- What it does: keeps a child's fingers away from the sliding and turning pins at a toy's hip, and looks like a robot's joint.
- Rides on the leg. Datum: hip centre, Y up the leg, Z outward from the leg's outer face.
- Leg outline: a disc of 16 mm radius with a tab up to Y 29.4. The tab's end has 8.5 mm radius, and its sides spread by 9° each toward the disc. The guide slot, 4.7 mm wide, runs from Y 7 to 28.2. Two notches of 2 mm radius, 1.2 mm deep, cut the disc's edge at 22° and 202°.
- Leg sockets: six-sided, 2.52 mm across flats and 3 mm deep, at X ±11, Y 0.
- Under the part: a 7 mm hub up to Z 1.3 and a crank pin up to Z 3.45, both at the centre. A guide pin up to Z 1.9, 5.3 mm wide, slides between Y 17.3 and 25.7.
- A child presses it on and pulls it off, without tools.
- 100,000 a year.

A thin ABS shell does this job, and decoration costs nothing once it is cut in the mould. Walls are mostly 1.3 mm, with 1.1 mm under the two long grooves and 2.1 mm in the boss's top beside the cross, and every detail faces the draw. The strut's foot, beside the ring groove, is solid and over 3 mm thick. Its surface may sink, so the core under the strut must start at Y 9.8, not 12.4, before the mould is cut. The posts behind the pegs are solid too, 3.4 mm across, and the dome may sink over them. If the first mouldings show it, a 1.2 mm core pin must hollow each peg and post up to Z 4.6, and the pegs' grip must then be tried again.

- Two 2.6 mm pegs enter sockets 2.52 mm across flats. Only the six flats are crushed, by 0.04 mm a side, so a child's hand can press the cover on and pull it off. Posts behind the pegs carry the push.
- The outline repeats disc and tab, so no part of the guide slot is left open.
- The tab is 3.8 mm high with 2.5 mm of room inside, 0.6 mm above the guide pin. The centre boss rises to 9.2 mm and stands well clear of the crank pin.
- The robot look comes from a cross recess in the boss, a ring groove round it, a ribbed strut and two small nuts. Two grooves continue the leg's notches over the dome, so the pieces read as one joint.

The model, in CadQuery:

```python
"""Right hip cover."""

import math
import cadquery as cq

DRAFT = 1.0
POST_D = 3.4
CROSS_L, CROSS_W, CROSS_DEPTH = 8.8, 2.8, 0.9  # the cross in the centre boss
TAB_Y, TAB_R, TAB_FLARE = 20.9, 8.5, 9  # the tab above the hip
COVER_PEG_X, COVER_PEG_D, COVER_PEG_L = 11, 2.6, 2.8
GROOVE_ANGLE, GROOVE_R, GROOVE_DEPTH = 22, 2, 1.2  # two grooves across hip and cover
DOME_X, DOME_Z, DOME_R = 6.97, -1.8, 9.2
MOAT_R, MOAT_W, MOAT_FLOOR, COVER_BOSS_TOP = 7.2, 1.3, 3.4, 9.2
COVER_TAB_T, COVER_WALL = 3.8, 1.3
SCOOP_Y, SCOOP_R = 14.2, 3.5
STRUT_FROM, STRUT_R, STRUT_RIBS, STRUT_PITCH = 11.4, 2.1, 7, 1.2
NUT_X, NUT_Y, NUT_FLATS, NUT_T = 3.5, 20.8, 2.1, 0.9


def lean(length, angle=DRAFT):
    """What a drafted face gains over that length."""
    return length * math.tan(math.radians(angle))


def cross(top):
    """The recess of a make-believe cross-head screw."""
    plane = cq.Workplane("XY", origin=(0, 0, top - CROSS_DEPTH))
    return (
        plane.slot2D(CROSS_L, CROSS_W, 45)
        .extrude(2 * CROSS_DEPTH)
        .union(plane.slot2D(CROSS_L, CROSS_W, -45).extrude(2 * CROSS_DEPTH))
        .edges("|Z")
        .edges(cq.selectors.BoxSelector((-2.5, -2.5, 0), (2.5, 2.5, 2 * top)))
        .fillet(0.5)
    )


def tab(low, high, edge, wall=0.0, root=9):
    """The tab above the hip, which covers the leg's guide slot; with wall, the room inside."""
    radius, root = TAB_R - wall, root + wall
    x = radius * math.cos(math.radians(TAB_FLARE))
    y = TAB_Y + radius * math.sin(math.radians(TAB_FLARE))
    half = x + lean(y - root, TAB_FLARE)
    return (
        cq.Workplane("XY", origin=(0, 0, low))
        .moveTo(-half, root)
        .lineTo(half, root)
        .lineTo(x, y)
        .threePointArc((0, TAB_Y + radius), (-x, y))
        .close()
        .extrude(high - low, taper=DRAFT)
        .faces(">Z")
        .edges("not <Y")
        .fillet(edge)
    )


def dome(wall=0.0):
    """The cover's dome with its moat and boss; with wall, the room inside."""
    radius, floor, top = DOME_R - wall, MOAT_FLOOR - wall, COVER_BOSS_TOP - 1.6 * wall
    rim = DOME_X + math.sqrt(radius**2 - DOME_Z**2)
    crest = MOAT_R + MOAT_W + wall + 0.1
    crest_z = DOME_Z + math.sqrt(radius**2 - (crest - DOME_X) ** 2)
    diagonal = radius * math.sqrt(0.5)
    profile = (
        cq.Workplane("XZ")
        .moveTo(rim, 0)
        .threePointArc((DOME_X + diagonal, DOME_Z + diagonal), (crest, crest_z))
        .lineTo(crest - 0.15, floor)
        .lineTo(MOAT_R - wall + 0.1, floor)
        .lineTo(MOAT_R - wall, top)
        .lineTo(0, top)
        .lineTo(0, -wall)
    )
    if wall:
        profile = profile.lineTo(rim, -wall)
    return (
        profile.close()
        .revolve(360, (0, 0, 0), (0, 1, 0))
        .faces(">Z")
        .edges("%CIRCLE")
        .fillet(2 - wall)
    )


def dome_grooves(more=0.0):
    groove = (
        cq.Workplane("XY", origin=(DOME_X, 0, DOME_Z))
        .center(0, 0)
        .moveTo(DOME_R + GROOVE_R - GROOVE_DEPTH, 0)
        .circle(GROOVE_R + more)
        .revolve(91, (0, 0, 0), (0, -1, 0))
        .rotate((DOME_X, 0, DOME_Z), (DOME_X, 1, DOME_Z), 5)
        .rotate((0, 0, 0), (0, 0, 1), GROOVE_ANGLE)
    )
    return groove.union(groove.rotate((0, 0, 0), (0, 0, 1), 180))


def scoop(wall=0.0):
    low, width = COVER_TAB_T - wall, 2 * (SCOOP_R + wall)
    return (
        cq.Workplane("XY", origin=(0, SCOOP_Y + 2, low))
        .slot2D(4 + width, width, 90)
        .extrude(COVER_BOSS_TOP - low, taper=-20)
    )


pegs = [(side * COVER_PEG_X, 0) for side in (1, -1)]
ribs = [STRUT_FROM + k * STRUT_PITCH for k in range(1, STRUT_RIBS + 1)]

# the room inside
rib_start, rib_height, rib_taper = STRUT_FROM + 1, COVER_TAB_T + 0.4, 0.6 * DRAFT
grow = 2 * lean(rib_height, rib_taper)
rib = (
    cq.Workplane("XY", origin=(0, (rib_start + ribs[-1]) / 2, 0))
    .rect(2.2 + grow, ribs[-1] - rib_start + grow)
    .extrude(rib_height, taper=rib_taper)
)
posts = (
    cq.Workplane("XY")
    .pushPoints(pegs)
    .circle(POST_D / 2)
    .extrude(DOME_R, taper=-0.8 * DRAFT)
)
room = (
    dome(COVER_WALL)
    .cut(dome_grooves(COVER_WALL - 0.2))
    .cut(scoop(COVER_WALL))
    .union(tab(-1, COVER_TAB_T - COVER_WALL, 1.5, wall=COVER_WALL))
    .union(rib)
    .cut(posts)
)

# the strut with its ribs, and the nuts on the tab
strut_z = COVER_TAB_T - 0.1
strut = (
    cq.Workplane("XZ", origin=(0, STRUT_FROM - 2, strut_z))
    .circle(STRUT_R)
    .extrude(-(ribs[-1] + 1.8 - (STRUT_FROM - 2)))
    .faces(">Y")
    .edges()
    .fillet(1.3)
)
rings = (
    cq.Workplane("XY", origin=(0, 0, strut_z))
    .pushPoints([(STRUT_R - 0.15, y) for y in ribs])
    .circle(0.55)
    .revolve(360, (0, 0, 0), (0, 1, 0))
)
nuts = (
    cq.Workplane(cq.Plane((0, 0, COVER_TAB_T), (0, 1, 0), (0, 0, 1)))
    .pushPoints([(NUT_Y, NUT_X), (NUT_Y, -NUT_X)])
    .polygon(6, NUT_FLATS / math.cos(math.radians(30)))
    .extrude(NUT_T)
)

# parallel pins with a lead-in at their ends
pins = (
    cq.Workplane("XY")
    .pushPoints(pegs)
    .circle(COVER_PEG_D / 2)
    .extrude(-COVER_PEG_L)
    .faces("<Z")
    .edges()
    .chamfer(0.3)
)

cover = (
    dome()
    .cut(scoop())
    .union(tab(0, COVER_TAB_T, 2.8))
    .union(strut)
    .union(rings)
    .union(nuts)
    .cut(dome_grooves())
    .cut(cross(COVER_BOSS_TOP))
    .cut(room)
    .union(pins)
)

result = cover
```
